- Hangs a safety scanner at the foot of a forklift's mast, where it looks forward under the carriage.
- Datum: x forward from the mast tie's front face, y from the scanner's middle, z up from the floor.
- Tie: flat, its top at z = 165, with M6 threads at y = ±25, z = 150.
- Scanner: 0.8 kg, 80 × 80 mm, hung by its top at z = 204 and centred at x = 75; M4 threads at y = ±28.
- Its lead leaves rearwards at z = 175 and needs a 16 mm hole for a grommet.
- The carriage passes on both sides: keep within y = −70 and +45, and behind x = 160.
- Jolts of 10 g. 200 a year.

Two flat faces at right angles, the tie's and the scanner's, call for a folded angle. It is laser-cut from 5 mm S235 and bent once.

The shelf lies on top of the scanner, from z = 204 to 209, and reaches 115 mm forward, flush with the scanner's front. The leg drops to z = 138, which leaves 12 mm below the two M6 screws. Between screws and shelf it stands free above the tie, so the lead's 16 mm hole at z = 175 opens to the rear.

At 80 mm the bracket is as wide as the scanner and stays 5 mm inside the nearer limit.

At 10 g the scanner pulls with 78 N at 75 mm, or 6 N m, and the shelf's own 0.36 kg with 35 N at 58 mm, or 2 N m. At the lead's hole, where 64 × 5 mm is left, these 8 N m make 30 MPa.

The model, in FreeCAD:

```python
"""Fork scanner bracket. The tie's front face is x = -105 here; y = 0 is the scanner's middle and z = 0 the floor."""

import math
import FreeCAD as App
import Part
from FreeCAD import Vector

FORE = Vector(1, 0, 0)
SIDES = (-1, 1)  # right, left
CLEAR = {3: 3.4, 4: 4.5, 5: 5.5, 6: 6.6, 8: 9, 10: 11, 12: 13.5, 16: 17.5}
SCAN_Z = (136, 207)
SCAN_LEAD_Z = 175
SCANNER_W, SCANNER_SCREWS, SCAN_LEAD_HOLE = 80, (0, 56), 16
FORK_SCAN_AT, FORK_SCAN_SCREWS, FORK_SCAN_SCREW_Z = (-30, -170), 50, 150  # the scanner's x, and its y on the truck, which isn't used here; spacing and height of the M6 screws
MAST_REAR = -105

SCANNER_TOP, SCAN_BRACKET_T = SCAN_Z[1] - 3, 5

top = SCANNER_TOP + SCAN_BRACKET_T
front = FORK_SCAN_AT[0] + SCANNER_W / 2
bottom = FORK_SCAN_SCREW_Z - 12
side = -SCANNER_W / 2
outer_r = 2 * SCAN_BRACKET_T
inner_r = outer_r - SCAN_BRACKET_T
bend = Vector(MAST_REAR + outer_r, side, top - outer_r)
diagonal = Vector(-math.sqrt(0.5), 0, math.sqrt(0.5))

# The section of the bent sheet
a = Vector(front, side, top)
b = bend + Vector(0, 0, outer_r)
c = bend + Vector(-outer_r, 0, 0)
d = Vector(MAST_REAR, side, bottom)
e = Vector(MAST_REAR + SCAN_BRACKET_T, side, bottom)
f = bend + Vector(-inner_r, 0, 0)
g = bend + Vector(0, 0, inner_r)
h = Vector(front, side, SCANNER_TOP)
section = Part.Wire([
    Part.LineSegment(a, b).toShape(),
    Part.Arc(b, bend + diagonal * outer_r, c).toShape(),
    Part.LineSegment(c, d).toShape(),
    Part.LineSegment(d, e).toShape(),
    Part.LineSegment(e, f).toShape(),
    Part.Arc(f, bend + diagonal * inner_r, g).toShape(),
    Part.LineSegment(g, h).toShape(),
    Part.LineSegment(h, a).toShape(),
])
bracket = Part.Face(section).extrude(Vector(0, SCANNER_W, 0))

holes = []
for s in SIDES:
    holes.append(Part.makeCylinder(CLEAR[4] / 2, SCAN_BRACKET_T, Vector(FORK_SCAN_AT[0], s * SCANNER_SCREWS[1] / 2, SCANNER_TOP)))
    holes.append(Part.makeCylinder(CLEAR[6] / 2, SCAN_BRACKET_T, Vector(MAST_REAR, s * FORK_SCAN_SCREWS / 2, FORK_SCAN_SCREW_Z), FORE))
holes.append(Part.makeCylinder(SCAN_LEAD_HOLE / 2, SCAN_BRACKET_T, Vector(MAST_REAR, 0, SCAN_LEAD_Z), FORE))

result = bracket.cut(holes)
Part.show(result)
```
